The upper end of a tracked robot's rear spring strut needs an anchor at the end of a steel bar that sticks out from the hull. Taking the strut's pin as datum, the bar's end face is 30 mm wide, spans 6 to 46 mm above the pin and lies 12.5 mm inboard of the strut's middle plane; the pin is 8 mm with a 25 mm shoulder, parallel to the bar, and its M6 lock nut, 10 mm across flats, sits on the side toward the bar. The strut hangs down, swings by up to 2 degrees, has a tongue 11.6 mm thick and 18 mm wide, and a 45 mm spring seat that begins 12 mm below the pin. It pushes up with 2.8 kN when the vehicle rocks back on its rear wheels. Mud and water reach it, and 80 are made a year.

The strut pushes straight up past the end of the bar, so a short fork welded flat against that end does the job. I laser-cut it from 25 mm S355, which welds well and equals the pin's shoulder, then slot it and ream the pin hole.

The slot is 12 mm wide, 0.4 mm more than the tongue, and leaves cheeks of 6.5 mm: 2,800 / (2 x 6.5 x 8) = 27 MPa under the pin. It reaches 12.5 mm above the pin, so the tongue's corners, about 11 mm from the pin, swing freely. A 63 mm disc cutter can't reach that deep: its axis would lie only 10 mm below the fork's end, and its 22 mm arbor would hit the cheeks. So the floor is flat, and I cut the slot from below with a 12 mm end mill.

The fork ends 9 mm below the pin, 3 mm short of the spring seat. Upward it widens from 18 to 30 mm and reaches 46 mm, so that it covers all but the lower corners of the bar's end. The weld can't run right round the joint: the nut's corners reach 5.8 mm from the pin, 0.2 mm short of the bar, and a bead under the bar would keep the nut off its seat. So I weld only the top and, from 12 mm above the pin upward, both sides. There the fork is flush with the bar, and square edges would leave the weld no groove, so I mill a 4 mm bevel along them, which runs out on the slanting flanks below. Both faces have it, so that the fork can be welded on either way round. Further down the joint stays open, and water would rust it from inside, so it must be closed with sealant after the bracket is nickel-plated, wiped flush to keep the nut's seat clear.

The strut pushes 12.5 mm outside the joint, which makes 2,800 x 12.5 = 35,000 N mm. With a 2 mm throat, the weld has a second moment of area of about 25,100 mm4 and its lower ends lie 22.2 mm from its centroid: 35,000 x 22.2 / 25,100 = 31 MPa, which is low for S355.

The part in build123d (millimetres):

```python
"""Strut hanger."""

import math
from functools import cache
from build123d import *

ARM_T = 25
FORK_R = 9
STRUT_PIN = 8
FORK_GAP = 12
FORK_FLOOR = 12.5  # above the pin
BEVEL = 4  # for the weld to the bar
BAR_W = 30
BAR_H = 40
HANGER_RISE = 46
CHAMBER = 780
HIGH = (Align.CENTER, Align.CENTER, Align.MAX)


def neighbours(items):
    return zip([items[-1], *items[:-1]], items, [*items[1:], items[0]])


def closed(runs):
    """A face from arcs (three points) and corners (one point), joined by straight lines."""
    edges = []
    for _, run, after in neighbours(runs):
        if len(run) == 3:
            edges.append(Edge.make_three_point_arc(*run))
        if (after[0] - run[-1]).length > 1e-6:
            edges.append(Edge.make_line(run[-1], after[0]))
    face = Face(Wire(edges))
    return face if face.normal_at().Z > 0 else -face


def rounded(corners):
    """A polygon of (x, y[, corner radius])."""
    runs = []
    for before, (x, y, *r), after in neighbours(corners):
        at = Vector(x, y)
        a, b = (Vector(*before[:2]) - at).normalized(), (Vector(*after[:2]) - at).normalized()
        half = math.radians(a.get_angle(b)) / 2
        runs.append([at + a * (r[0] / math.tan(half)), at + (a + b).normalized() * (r[0] / math.sin(half) - r[0]), at + b * (r[0] / math.tan(half))] if r else [at])
    return closed(runs)


def holes(points, d, plane=Plane.XY, depth=None):
    """Holes along the plane's normal: through, or so deep below the plane."""
    with Locations(*[plane.location * Pos(*p) for p in points]):
        Cylinder(d / 2, depth or 2 * CHAMBER, align=HIGH if depth else Align.CENTER, mode=Mode.SUBTRACT)


def weld_bevels():
    """Bevels along the top and sides of both faces: each is cut by a square bar that stands on its corner."""
    size = BEVEL * math.sqrt(2)
    for z in (-ARM_T / 2, ARM_T / 2):
        with Locations(Pos(0, HANGER_RISE, z) * Rot(45, 0, 0)):
            Box(CHAMBER, size, size, mode=Mode.SUBTRACT)
        with Locations(*[Pos(x, 0, z) * Rot(0, 45, 0) for x in (-BAR_W / 2, BAR_W / 2)]):
            Box(size, CHAMBER, size, mode=Mode.SUBTRACT)


def fork():
    """The flat-floored slot, open downward, and the pin hole."""
    with Locations((0, FORK_FLOOR)):
        Box(CHAMBER, CHAMBER, FORK_GAP, align=(Align.CENTER, Align.MAX, Align.CENTER), mode=Mode.SUBTRACT)
    holes([(0, 0)], STRUT_PIN + 0.05)


HANGER = [(-FORK_R, -FORK_R, 8), (FORK_R, -FORK_R, 8), (FORK_R + 3, 2), (BAR_W / 2, HANGER_RISE - BAR_H + 6), (BAR_W / 2, HANGER_RISE), (-BAR_W / 2, HANGER_RISE), (-BAR_W / 2, HANGER_RISE - BAR_H + 6), (-FORK_R - 3, 2)]


@cache
def make_strut_hanger():
    with BuildPart() as hanger:
        extrude(rounded(HANGER), ARM_T / 2, both=True)
        weld_bevels()
        fork()
    return hanger.part


result = make_strut_hanger()
```
